We need the spool of a sea reel: 400 m of 0.35 mm braid, with some way to judge by eye how much is left. Positions are from the middle of the line space, positive toward the crank.

- Frame bore: 59 mm; braid must not slip past the rim.
- Bearings: 8 × 19 × 6 mm at −23.1 to −17.1; 6 × 15 × 5 mm at +2 to +7.
- Thrust bearing: 15 mm across, −9.6 to −4.6, pushing toward the crank with 607 N. Springs 14 mm across lie behind it.
- Brake pack: 54 mm across, from +14.8 to +18.8; its hub, 17.6 mm across, reaches in to +14.2. Its washers have eight ears, 6.7 mm along the rim and 2.7 mm across, centred at radius 26.8 mm, and must turn with the spool.
- Lock: a 6 mm pin at radius 14 mm (slid out to 19.5 mm when off), reaching in to −20.5, loaded with 522 N.
- Line anchor: a 2 × 5 mm grooved pin.

Drag torque is 6.1 Nm. Salt spray, low inertia, 3,000 a year.

400 m of this braid needs 49 cm³. A 19.5 mm arbor and 58.5 mm flanges give about 58 cm³ when filled to 57 mm, and leave 0.25 mm to the frame, less than the braid's thickness.

I turn the spool from 6061-T6 bar, mill the notches and ear slots, and anodise it gold. The arbor keeps 2 mm of wall round the springs. An inner shoulder at −4.6 takes the thrust.

On the crank side a drum surrounds the brake and keeps spray off it. Eight slots in its wall key the washers, so they need no glue and can be changed; about 0.9 mm of wall remains behind them.

On the other side a 31 mm hub has six notches, 6.4 mm wide, so the lock finds one within 60°. The large bearing sits directly inside them, with 1.1 mm of metal between. Two small steps on one flange, at 49 and 37.5 mm, show the line level.

CAD program (FreeCAD, mm):

```python
"""Spool."""

import FreeCAD as App
import Part
from FreeCAD import Vector

FLANGE_D, ARBOR_D = 58.5, 19.5
BRAID_PIN_D = 2
BRAID_PIN_Z = -2
SPOOL_BORE = 13
FRICTION_D = 54
DRUM_FLOOR, DRUM_BORE, DRUM_RIM = 14.8, FRICTION_D + 0.4, 19  # the drum keeps spray off the brake
EARS = 8
EAR_R = 26.8
EAR_L = 7
EAR_W = 3
THRUST_Z, THRUST_H, RIGHT_BEARING_Z = -9.6, 5, 2
LOCK_HUB_D, LOCK_HUB_Z, LOCK_NOTCHES, LOCK_NOTCH_W, LOCK_NOTCH_R, LOCK_NOTCH_Z = 31, -23.1, 6, 6.4, 13.8, -16
LEFT_BEARING, LEFT_SEAT, SPRING_ROOM = (8, 19, 6), 18.99, 15.4  # it sits under the notches, and bears the lock's force
LEFT_SHOULDER = LOCK_HUB_Z + LEFT_BEARING[2]
SPOOL_BAY = [(FLANGE_D, -13.9), (57, -13.4), (49, -13.1), (49, -12.9), (37.5, -12.6), (37.5, -12.4),
             (ARBOR_D, -12), (ARBOR_D, 12), (57, 13.4), (FLANGE_D, 13.9)]  # the two fill marks are steps
SPOOL_LEFT = [(SPOOL_BORE, THRUST_Z + THRUST_H), (15.02, THRUST_Z + THRUST_H), (15.02, THRUST_Z + 2.3), (SPRING_ROOM, THRUST_Z + 1.8),
              (SPRING_ROOM, LEFT_SHOULDER), (LEFT_SEAT, LEFT_SHOULDER), (LEFT_SEAT, LOCK_HUB_Z), (LOCK_HUB_D, LOCK_HUB_Z),
              (LOCK_HUB_D, -15), (FLANGE_D, -14.9)]
SPOOL_RIGHT = [(FLANGE_D, DRUM_RIM), (DRUM_BORE, DRUM_RIM), (DRUM_BORE, DRUM_FLOOR), (19, DRUM_FLOOR), (19, 13.4), (15.6, 13.4),
               (14.99, 12.6), (14.99, RIGHT_BEARING_Z), (SPOOL_BORE, RIGHT_BEARING_Z)]
SPOOL = SPOOL_LEFT + SPOOL_BAY + SPOOL_RIGHT

AXIS = Vector(0, 0, 1)


def slot(length, width, height):
    """A round-ended bar along X, centred on the origin, standing on z = 0."""
    a, r = (length - width) / 2, width / 2
    outline = [
        Part.LineSegment(Vector(-a, -r, 0), Vector(a, -r, 0)),
        Part.Arc(Vector(a, -r, 0), Vector(a + r, 0, 0), Vector(a, r, 0)),
        Part.LineSegment(Vector(a, r, 0), Vector(-a, r, 0)),
        Part.Arc(Vector(-a, r, 0), Vector(-a - r, 0, 0), Vector(-a, -r, 0)),
    ]
    wire = Part.Wire([g.toShape() for g in outline])
    return Part.Face(wire).extrude(Vector(0, 0, height))


def polar(shape, count):
    """Copies of the shape, evenly spaced around the Z axis."""
    return [shape.rotated(Vector(0, 0, 0), AXIS, i * 360 / count) for i in range(count)]


lock_notch = slot(10 + LOCK_NOTCH_W, LOCK_NOTCH_W, LOCK_NOTCH_Z - LOCK_HUB_Z)
lock_notches = polar(lock_notch.translated(Vector(LOCK_NOTCH_R + 5, 0, LOCK_HUB_Z)), LOCK_NOTCHES)

ear = slot(EAR_L, EAR_W, DRUM_RIM - DRUM_FLOOR).rotated(Vector(0, 0, 0), AXIS, 90)
ears = polar(ear.translated(Vector(EAR_R, 0, DRUM_FLOOR)), EARS)

braid_pin = Part.makeCylinder(BRAID_PIN_D / 2, ARBOR_D, Vector(0, 0, BRAID_PIN_Z), Vector(1, 0, 0))

profile = Part.makePolygon([Vector(d / 2, 0, z) for d, z in SPOOL + SPOOL[:1]])
spool = Part.Face(profile).revolve(Vector(0, 0, 0), AXIS, 360)
arbor_edges = [e for e in spool.Edges
               if isinstance(e.Curve, Part.Circle) and abs(e.Curve.Radius - ARBOR_D / 2) < 0.001]
spool = spool.makeFillet(2.5, arbor_edges)
spool = spool.cut(lock_notches + ears + [braid_pin]).removeSplitter()

result = spool
Part.show(result)
```
